Behind a tube rack, a waste trough has to stand at nozzle height. Design what carries it, 600 a year. Datum: middle plane, column front y = 0 (backward positive), upper face of the steel floor.

- Trough: 272 × 33 mm, 2 mm skirt, foot at z 87.8, middle at y -18.5. At x ±120 hooks 12 mm wide reach 4.2 mm lower; their barbs point backward and catch just under the foot, 10.5 mm behind its middle.
- Its hose drops at x -70; the clamp's ear reaches 6.5 mm from the axis.
- Floor, 1.2 mm: 3.4 mm holes at x ±116, y -40.1; slots 12.8 × 2.6 mm at x ±100, y -34.6; a slot 44 × 14 mm at x -56, y -18.5 lets the hose out below.
- The floor's sides fold in to x ±128.5, up to z 10.8.
- The rack ends at y -37.5; beyond x ±100 its underside is at z 11.1.

The column's face is the rear limit. Fitting the trough presses with 50 N. Waste may run down it.

What is wanted is a tall, narrow box in a gap 37.5 mm deep, wetted by whatever the nozzle delivers. Polypropylene stands buffers, alcohols and dilute acids and alkalis, but hexane, toluene and chloroform swell it and must be wiped off. Moulding gives the hook slots and screw lugs in one shot. The box is open below, with 2 mm walls and draft; 50 N on its rim is nothing.

It measures 273.2 × 34.2 mm, leaving over 1 mm to the column and to the rack. On top a step 2 mm high fits inside the trough's skirt with 0.5 mm of play lengthwise and 0.2 mm across. Two slots in it let the hooks through, to catch under its top. An 18 mm hole passes hose and clamp.

The floor's screw holes lie under the rack, so the two lugs there are 9.5 mm high and stay below its underside at 11.1 mm. Two tabs drop into the floor's slots and place the foot. The ends are notched at the bottom to clear the folded sides.

The part in CadQuery (millimetres):

```python
"""Drain stand, which carries the waste trough.

The origin is on the floor's upper face under the stand's middle, at y -18.5 from the column's front.
FOOT_H, FLOOR, BASE_TOP, TUB_LEDGE and RACK_TOP count from the bench, 10.2 mm below that face.
"""

import math
import cadquery as cq

THIN = 1.2
PP_WALL = 2.0
DRAFT = math.tan(math.radians(0.6))
PILOT, BOSS_D = 2.3, 6.0  # for 2.9 mm tapping screws
SIDES = (-1, 1)
FOOT_H = 9
BASE_X = 134.5
BASE_TOP = 21
BASE_LIP_X = BASE_X - 6  # the floor's sides are folded in to here
FLOOR = FOOT_H + THIN
RACK_TOP = 98
TUB_LEDGE = BASE_TOP + 0.3
DRAIN_W = 272
DRAIN_D = 33
SPIGOT_X = -70
STAND_TAB_X = 100
STAND_TAB_W = 12
STAND_TAB_H = 2.4
HOSE_HOLE = 18
STAND_SCREWS, STAND_LUG_H = [(s * 116, -21.6) for s in SIDES], 9.5  # from the stand's middle
DRAIN_HOOK_X = 120
DRAIN_HOOK_Y = 10.5
DRAIN_HOOK = (12, 1.2)
DRAIN_PLAY = (0.5, 0.2)


def drafted(centre, size, length, r=0, slope=DRAFT):
    """A block that narrows with draft as it leaves the plane."""
    shrink = slope * abs(length)
    near = cq.Sketch().rect(*size)
    far = cq.Sketch().rect(size[0] - 2 * shrink, size[1] - 2 * shrink)
    if r:
        near = near.vertices().fillet(r)
        far = far.vertices().fillet(r)
    return (
        cq.Workplane("XY", origin=centre)
        .placeSketch(near, far.moved(cq.Location(cq.Vector(0, 0, length))))
        .loft(ruled=True)
    )


def bosses(d, points, height):
    """Round moulded posts, or cored holes, with draft."""
    post = cq.Solid.makeCone(d / 2, d / 2 - 1.5 * DRAFT * height, height)
    return cq.Workplane("XY").pushPoints(points).eachpoint(lambda loc: post.moved(loc))


STAND_H = RACK_TOP - FLOOR
STAND = (DRAIN_W + 1.2, DRAIN_D + 1.2)
STAND_STEP = (DRAIN_W - 2 * PP_WALL - DRAIN_PLAY[0], DRAIN_D - 2 * PP_WALL - DRAIN_PLAY[1])

stand_body = (
    drafted((0, 0, 0), STAND, STAND_H, r=2.5)
    .union(drafted((0, 0, STAND_H), STAND_STEP, 2, r=1))
    .union(bosses(BOSS_D + 0.3, STAND_SCREWS, STAND_LUG_H))
)
for x, y in STAND_SCREWS:
    stand_body = stand_body.union(drafted((x, y + 3, 0), (1.6, 5), STAND_LUG_H - 1))

# Stands behind the rack and carries the drain
cavity = (
    drafted((0, 0, 0), (STAND[0] - 2 * PP_WALL, STAND[1] - 2 * PP_WALL), STAND_H - PP_WALL, r=0.8)
    .faces(">Z").edges().fillet(0.6)
)
step_cavity = (
    drafted(
        (0, 0, STAND_H - PP_WALL),
        (DRAIN_W - 4 * PP_WALL - 0.5, DRAIN_D - 4 * PP_WALL - 0.5),
        PP_WALL,
        r=0.8,
    )
    .faces(">Z").edges().fillet(0.6)
)
hose_hole = cq.Workplane("XY", origin=(SPIGOT_X, 0, STAND_H)).circle(HOSE_HOLE / 2).extrude(3)
hook_slots = (
    cq.Workplane("XY", origin=(0, 0, STAND_H))
    .pushPoints([(s * DRAIN_HOOK_X, DRAIN_HOOK_Y - 1.4) for s in SIDES])
    .rect(DRAIN_HOOK[0] + 1.5, 3)
    .extrude(3)
    .edges("|Z").fillet(0.3)
)
stand = (
    stand_body
    .cut(cavity)
    .cut(step_cavity)
    .cut(hose_hole)
    .cut(bosses(PILOT + 0.1, STAND_SCREWS, STAND_LUG_H - 1.6))
    .cut(hook_slots)
)
edge = BASE_LIP_X - 1
for s in SIDES:
    notch = (
        cq.Workplane("XZ", origin=(0, DRAIN_D, 0))
        .polyline([
            (s * edge, 0),
            (s * 140, 0),
            (s * 140, TUB_LEDGE - FLOOR),
            (s * (edge + 0.5), TUB_LEDGE - FLOOR),
        ])
        .close()
        .extrude(2 * DRAIN_D)
    )
    tab = drafted(
        (s * STAND_TAB_X, -STAND[1] / 2 + PP_WALL / 2, 0),
        (STAND_TAB_W, PP_WALL - 0.1),
        -STAND_TAB_H,
        slope=0.1,
    )
    stand = stand.cut(notch).union(tab)

result = stand
```
